We need the beam between a robot's neck and its one-sided wrist. Origin: roll axis at the floor of the neck's seat; x forward, y up, z to the left.

- Neck: seat Ø108 × 3 mm deep; M6 threads at (y, z) = (±19.8, 19.8), (19.8, −19.8), (−45, −15); 6 mm pin at (−40, 0); motor leads emerge at (36, 0).
- Wrist gear: axis along z at x = 357, y = 0; seat at z = −55, pilot Ø44, eight M3 on Ø69. The wrist's back, at z = −38, sweeps 70 mm round this axis; its flange end reaches 90 mm, and the flange's axis stops at least 50° short of the beam's centre line.
- Two motors, 38 mm square and 92 mm long, at (x, y) = (100, 53) and (58.7, 53). Their mounting plates bear at z = −54 and −63; shafts point to −z. Belts run at z = −72.5 and −81.5.

Worst load is 780 N at the wrist axis, vertical or sideways; the control keeps the axes below that. Every gram loads the elbow. Spatter outside; 1,000 a year.

Low weight and enclosed motors call for a hollow aluminium body. I sand cast it in A356: at this volume patterns are affordable, and a core forms the belt and motor room.

The beam is a channel 41 mm deep, open toward the belts, so both are laid in from the side before a cover closes it. Its walls are 6 to 9 mm and its web 8 mm, 5 mm under a shallow recess. Just ahead of the motors, 780 N × 225 mm bends it sideways at about 30 MPa.

A box rises from the web round both motors and ends at z = 48, clear of their rear ends. Toward the wrist the inner face slants away at 28° to a solid nose 13 mm thick, which clears the sweep and seats the gear. There 780 N × 45 mm gives about 16 MPa.

Root flange, motor pads, rim and nose are milled; the outside is painted.

CAD program (CadQuery, mm):

```python
"""Forearm. X runs to the rear, Y up and Z to the left, with the roll axis on X.
The brief's origin lies at X = -333, so its x is -333 - X."""

import cadquery as cq
from math import atan2, copysign, cos, pi, radians, sin, tan

FOREARM_L = 690
DRAFT = tan(radians(1.2))
PITCH = {3: 0.5}
CLEARANCE = {6: 6.6}
LEAD_IN, NOTCH = 0.5, (3, 5)


def circle_of(pcd, count, first=0, about=(0, 0), without=()):
    turns = [radians(first) + 2 * pi * k / count for k in range(count) if k not in without]
    return [(about[0] + pcd / 2 * cos(t), about[1] + pcd / 2 * sin(t)) for t in turns]


def rect(u0, v0, u1, v1, r=0):
    return ((u0, v0, r), (u1, v0, r), (u1, v1, r), (u0, v1, r))


def outline(plane, offset, corners, inset=0):
    """A closed wire through (u, v, corner radius), drawn in all round by inset."""
    spots = [cq.Vector(c[0], c[1]) for c in corners]
    hand = copysign(1, sum(a.cross(b).z for a, b in zip(spots, spots[1:] + spots[:1])))
    path = cq.Workplane(plane).workplane(offset=offset)
    for k, (p, corner) in enumerate(zip(spots, corners)):
        a = (p - spots[k - 1]).normalized()
        b = (spots[(k + 1) % len(spots)] - p).normalized()
        turn = atan2(a.cross(b).z, a.dot(b))
        p = p + cq.Vector(-a.y - b.y, a.x + b.x) * (hand * inset / (1 + a.dot(b)))
        r = max(corner[2] - inset * copysign(1, turn * hand), 1) if len(corner) > 2 and corner[2] else 0
        run = r * tan(abs(turn) / 2)
        start = p - a * run
        path = path.lineTo(start.x, start.y) if k else path.moveTo(start.x, start.y)
        if r:
            middle = p + (b - a).normalized() * (r / cos(turn / 2) - r)
            path = path.threePointArc(middle, p + b * run)
    return path.close()


def prism(plane, corners, start, end, inset=0):
    """Start and end are measured along the normal of the plane."""
    return outline(plane, start, corners, inset).extrude(end - start)


def drafted(corners, start, end, slope=DRAFT):
    """A pad or pocket along Z that narrows from start to end."""
    near = outline("XY", start, corners).val()
    far = outline("XY", end, corners, abs(end - start) * slope).val()
    return cq.Workplane(obj=cq.Solid.makeLoft([near, far], True))


def rods(plane, d, start, end, at):
    return cq.Workplane(plane).workplane(offset=start).pushPoints(at).circle(d / 2).extrude(end - start)


def tapped(d, length, head, joint, at):
    end = head + copysign(1, joint - head) * (length + 1.5 * PITCH[d])
    return rods("XY", d, joint, end, at)


FIT = 0.06  # play of a pilot, taken off the shaft
LID_T = 2
NECK_FRONT = -336
ROOT_R = 60
ROOT_SPIGOT = (108, 3)
ROOT_JOINT = NECK_FRONT + ROOT_SPIGOT[1]
ROOT_SCREW_HEAD, ROOT_SCREWS_AT = -366, circle_of(56, 4, 45, without=(2,))
LOW_ROOT_SCREW_HEAD, LOW_ROOT_SCREW_AT = -359, [(-45, -15)]  # the fourth stands below the rib, where a straight driver reaches it
ROOT_DOWEL_AT, ROOT_DOWEL_D = [(-40, 0)], 6
ROLL = cq.Plane(origin=(0, 0, 0), xDir=(0, -1, 0), normal=(0, 0, 1))  # radius, then level on the roll axis
FOREARM_BORE = 36
BEAM_INNER, BEAM_FLOOR, BEAM_RIM, BEAM_PARTING, NOSE_FACE, NOSE_R, CREASE_X = -27, -35, -68, -70, -55, 41, -592
NOSE_AT = (-FOREARM_L, 0)
BEAM = (
    (-FOREARM_L - NOSE_R, -NOSE_R, 40), (-664, -NOSE_R, 40), (-600, -16, 80), (-452, -29, 30),
    (-428, -45, 30), (-349, -48, 6), (-349, 76, 12), (-462, 76, 60),
    (-590, 58, 100), (-670, NOSE_R, 100), (-FOREARM_L - NOSE_R, NOSE_R, 40),
)
BELT_ROOM = ((-580, -9, 5), (-448, -22, 20), (-426, -38, 20), (-366, -40, 6), (-366, 68, 6), (-462, 69, 40), (-580, 50, 5))
MOTOR_BOX = ((-463, 27, 4), (-346, 27, 4), (-346, 80, 14), (-463, 80, 4))
MOTOR_ROOM = ((-455, 32.5, 3), (-355, 32.5, 3), (-355, 73.5, 8), (-455, 73.5, 3))
BOX_LID = 48
BOX_BLEND = 7
BEAM_RIB = ((-578, -7), (-578, -13.5), (-354, -35.5), (-354, -27.5))  # along the beam's lower edge, rising to the root flange
BEAM_RIB_SIDE = ((-577, BEAM_INNER - 3.5), (-577, BEAM_INNER - 1), (-355, 22), (-355, BEAM_INNER - 3.5))
MOTOR_5_AT = (-433, 53)
MOTOR_5_SEAT = -54
MOTOR_6_AT = (-391.7, 53)
MOTOR_6_SEAT = -63
MOTOR_PLATE_SLOTS = [(-11, -32), (11, -32)]
BEND_PILOT = 44
# screws: diameter, length, level of the head, level of the joint, places
BEND_UNIT_SCREWS = (3, 20, -43.5, NOSE_FACE, circle_of(69, 8, 22.5, NOSE_AT))
COVER_T = 4
FOREARM_COVER_SCREWS = (
    3, 8, BEAM_RIM - COVER_T + 0.5, BEAM_RIM,
    [*circle_of(70, 4, 45, NOSE_AT, (0, 3)), (-588, 53.5), (-588, -12.5), (-450, -26), (-358, -40), (-358, 18)],
)
BOX_LID_SCREWS = (3, 8, BOX_LID + LID_T, BOX_LID, [(-458, 35), (-458, 72), (-351.5, 40)])
ACCESS_T, ACCESS_ANGLE = 1.5, 28  # the access plate on the slanted face
ACCESS_SCREWS = (3, 8, BEAM_INNER + ACCESS_T, BEAM_INNER, [(CREASE_X + 9, -6), (CREASE_X + 9, 43)])


def motor_box():  # with its blend into the beam
    walls = drafted(MOTOR_BOX, BEAM_PARTING, BOX_LID + 2, slope=0.8 * DRAFT)
    box = walls.union(prism("XY", MOTOR_BOX, BEAM_INNER - 4, BEAM_INNER, -BOX_BLEND - 2))
    foot = box.faces("|Z").faces(">Z[-2]").val().innerWires()[0]
    return (
        box.newObject(foot.Edges())
        .fillet(BOX_BLEND)
        .intersect(prism("XY", rect(-480, 10, ROOT_SCREW_HEAD + 1, 70), BEAM_INNER - 2, 0))
        .union(walls)
    )


def forearm_skin():
    slant = tan(radians(ACCESS_ANGLE))
    above_slant = (
        (CREASE_X + 10, BEAM_INNER + 10 * slant),
        (CREASE_X + (NOSE_FACE + 2 - BEAM_INNER) / slant, NOSE_FACE + 2),
        (-740, NOSE_FACE + 2),
        (-740, 0),
    )
    hollow = ((-552, -9, 1), (-424, -20, 4), (-424, 4, 14), (-552, -3, 2))
    rib = drafted(BEAM_RIB, BEAM_INNER - 4, 30).intersect(prism("XZ", BEAM_RIB_SIDE, 60, 0))
    flange = outline(ROLL, 0, (
        (0, ROOT_JOINT + 2), (ROOT_R, ROOT_JOINT + 2), (ROOT_R, -344, 1),
        (ROOT_R - 2.5, -344), (ROOT_R - 2.5, -351, 5), (40, -358, 10), (0, -358),
    )).revolve(360, (0, 0, 0), (0, 1, 0))
    return (
        drafted(BEAM, BEAM_PARTING, BEAM_INNER)
        .faces(">Z").edges().fillet(3)
        .cut(prism("XZ", above_slant, 60, -90))
        .cut(drafted(hollow, BEAM_INNER + 1, BEAM_INNER - 3, slope=0.2))
        .union(rib)
        .union(motor_box())
        .union(flange)
        .union(prism("YZ", rect(-29, -30, 30, 28, 8), -356, ROOT_SCREW_HEAD))
        .union(rods("YZ", 14, -348, LOW_ROOT_SCREW_HEAD, LOW_ROOT_SCREW_AT))
    )


def forearm_room():
    return (
        drafted(BELT_ROOM, BEAM_PARTING - 1, BEAM_FLOOR)
        .faces(">Z").edges().fillet(3)
        .cut(prism("XY", rect(-459, 11, -371, 40, 3), MOTOR_6_SEAT - 2, 0))  # pad of the motor plates
        .union(prism("XY", MOTOR_ROOM, BEAM_PARTING - 1, BOX_LID + 4))
    )


piece = (
    forearm_skin()
    .cut(forearm_room())
    .cut(rods("YZ", FOREARM_BORE, ROOT_SCREW_HEAD - 2, ROOT_JOINT + 4, [(0, 0)]))
)

# rim, motor plate seats and cover screws
piece = (
    piece.cut(prism("XY", rect(-738, -54, -340, 86), BEAM_PARTING - 4, BEAM_RIM))
    .cut(prism("XY", rect(-23, -45, 23, -14, 4.2), BEAM_RIM, MOTOR_6_SEAT).translate((*MOTOR_6_AT, 0)))
    .cut(prism("XY", rect(-29, -50, 21, -14, 4.2), BEAM_RIM, MOTOR_5_SEAT).translate((*MOTOR_5_AT, 0)))
    .cut(rods("XY", 4, MOTOR_5_SEAT, MOTOR_5_SEAT + 8.5, MOTOR_PLATE_SLOTS).translate((*MOTOR_5_AT, 0)))
    .cut(rods("XY", 4, MOTOR_6_SEAT, MOTOR_6_SEAT + 8.5, MOTOR_PLATE_SLOTS).translate((*MOTOR_6_AT, 0)))
    .cut(tapped(*FOREARM_COVER_SCREWS))
)

# nose face, bend unit seat and zero notch
pilot_r = BEND_PILOT / 2
bend_unit_seat = (
    cq.Workplane("XZ", origin=(*NOSE_AT, 0))
    .polyline([
        (0, NOSE_FACE), (pilot_r + LEAD_IN, NOSE_FACE), (pilot_r, NOSE_FACE - LEAD_IN),
        (pilot_r, BEAM_RIM), (0, BEAM_RIM),
    ])
    .close()
    .revolve(360, (0, 0, 0), (0, 1, 0))
)
piece = (
    piece.cut(rods("XY", 2 * NOSE_R + 4, NOSE_FACE + 6, NOSE_FACE, [NOSE_AT]))
    .cut(bend_unit_seat)
    .cut(tapped(*BEND_UNIT_SCREWS))
    .cut(rods("XY", NOTCH[0], NOSE_FACE, NOSE_FACE - NOTCH[1], [(-FOREARM_L - NOSE_R, 0)]))
)

# lid face, lid screws and access plate screws
piece = (
    piece.cut(prism("XY", rect(-472, 25, -345, 90, 4.2), ROOT_R, BOX_LID))
    .cut(tapped(*BOX_LID_SCREWS))
    .cut(tapped(*ACCESS_SCREWS))
)

# root face, spigot, lead way, dowel and screws
spigot_r = (ROOT_SPIGOT[0] - FIT) / 2
root_spigot = (
    cq.Workplane(ROLL)
    .polyline([
        (spigot_r - LEAD_IN, ROOT_JOINT), (spigot_r, ROOT_JOINT - LEAD_IN), (spigot_r, NECK_FRONT - 0.3),
        (75, NECK_FRONT - 0.3), (75, ROOT_JOINT),
    ])
    .close()
    .revolve(360, (0, 0, 0), (0, 1, 0))
)
lead_way = ((25.5, -11.5, 5.2), (50, -11.5, 5.2), (50, 12, 12), (43, 27, 5.2), (25.5, 27, 5.2))
result = (
    piece.cut(rods("YZ", 2 * ROOT_R + 2, ROOT_JOINT + 3, ROOT_JOINT, [(0, 0)]))
    .cut(root_spigot)
    .cut(prism("YZ", lead_way, ROOT_JOINT, -360))
    .cut(rods("YZ", ROOT_DOWEL_D + 0.1, ROOT_JOINT, ROOT_JOINT - 9, ROOT_DOWEL_AT))
    .cut(rods("YZ", CLEARANCE[6], ROOT_JOINT, ROOT_SCREW_HEAD - 1, ROOT_SCREWS_AT))
    .cut(rods("YZ", CLEARANCE[6], ROOT_JOINT, LOW_ROOT_SCREW_HEAD - 1, LOW_ROOT_SCREW_AT))
)
```
